Series coil for one channel of a 13.56 MHz, 3 kW matching network. It links the tune capacitor to the output.

Datum: the input terminal, a 12 mm round pad facing down, with an M4 screw on its axis.

- The output terminal is an equal pad at the same level, 55 mm outward and 122.5 mm to the rear.
- Inductance in place: 0.75 µH. Nearby metal is expected to take about a tenth off the free-air value; to be measured.
- Current: 38.7 A rms. The input end reaches 4.6 kV peak.
- Keep at least 8 mm of air to straps 12 mm above the pads, capacitors 66.5 mm below them, a wall 54 mm inward and the end wall 82 mm outward.
- Fans blow clean-room air of up to 40 °C across it. Nothing may flake.
- 300 a year.

The coil needs 0.75 µH, plenty of surface for 38.7 A and terminals that fall on two given pads.

Seven turns at 25 mm radius and 17.5 mm pitch give 625 × 49 / (25.4 × 1450) = 0.83 µH in free air, about a tenth above the target. Seven pitches also make the 122.5 mm between the pads.

The current stays in a skin about 18 µm deep, so a solid bar would gain nothing over 8 mm copper tube with a 1 mm wall. Bent at about three diameters, the tube winds without collapsing. It is silvered afterwards. The turns have 9.5 mm of air between them, and the winding clears the straps by 9 mm and the capacitors by 11.5 mm.

The leads leave in opposite directions, and each ends in a flat 16 mm long, 12 mm wide and 2 mm thick, with a 4.5 mm hole. No separate lugs are needed. Flattening closes the tube, so a 2 mm hole across each lead drains the plating bath.

CAD program (build123d, mm):

```python
"""Right coil. Tube wound about z; both leads end flattened and pierced.

The origin is on the winding's axis; x points up, y outward and z to the rear. The input pad's centre is at (26, -27.5, 0).
"""

from math import pi
from build123d import *

PLATE = 5
CLEAR = {2: 2.4, 2.5: 2.9, 3: 3.4, 4: 4.5, 5: 5.5, 6: 6.6}
COIL_R, COIL_TURNS, COIL_PITCH, TUBE_D, TUBE_WALL, COIL_FLAT = 25, 7, 17.5, 8, 1, 16  # 0.75 uH in its bay
COIL_REACH = 27.5
COIL_LEAD, COIL_VENT, COIL_VENT_AT = COIL_REACH + COIL_FLAT / 2, 2, 5  # the vents drain the plating bath
X = Vector(1, 0, 0)
Y = Vector(0, 1, 0)


def holes(places, diameter, depth=2 * PLATE):
    with Locations(*places):
        Hole(diameter / 2, depth)


flat_width, taper, blend = pi * (TUBE_D - TUBE_WALL) / 2 + TUBE_WALL, 1.2 * TUBE_D, 1.5
with BuildPart() as coil:
    with BuildLine() as path:
        winding = Helix(COIL_PITCH, COIL_TURNS * COIL_PITCH, COIL_R)
        leads = [Bezier(winding @ k, knee := winding @ k + (winding % k) * way * blend, knee + Y * way * (COIL_LEAD - COIL_FLAT - taper - blend))
                 for k, way in ((0, -1), (1, 1))]
    ends = [Plane(lead @ 1, X, lead % 1) for lead in leads]
    with BuildSketch(ends[0]):
        Circle(TUBE_D / 2)
        Circle(TUBE_D / 2 - TUBE_WALL, mode=Mode.SUBTRACT)
    sweep(path=path.wire())
    for end in ends:
        with BuildSketch(end):
            Circle(TUBE_D / 2)
        with BuildSketch(end.offset(taper)) as flat:
            SlotOverall(flat_width, 2 * TUBE_WALL, rotation=90)
        loft()
        extrude(flat.sketch, COIL_FLAT)
    for diameter, along in ((CLEAR[4], taper + COIL_FLAT / 2), (COIL_VENT, -COIL_VENT_AT)):
        holes([end.location * Pos(0, 0, along) * Rot(0, 90, 0) for end in ends], diameter, TUBE_D)

result = coil.part
```
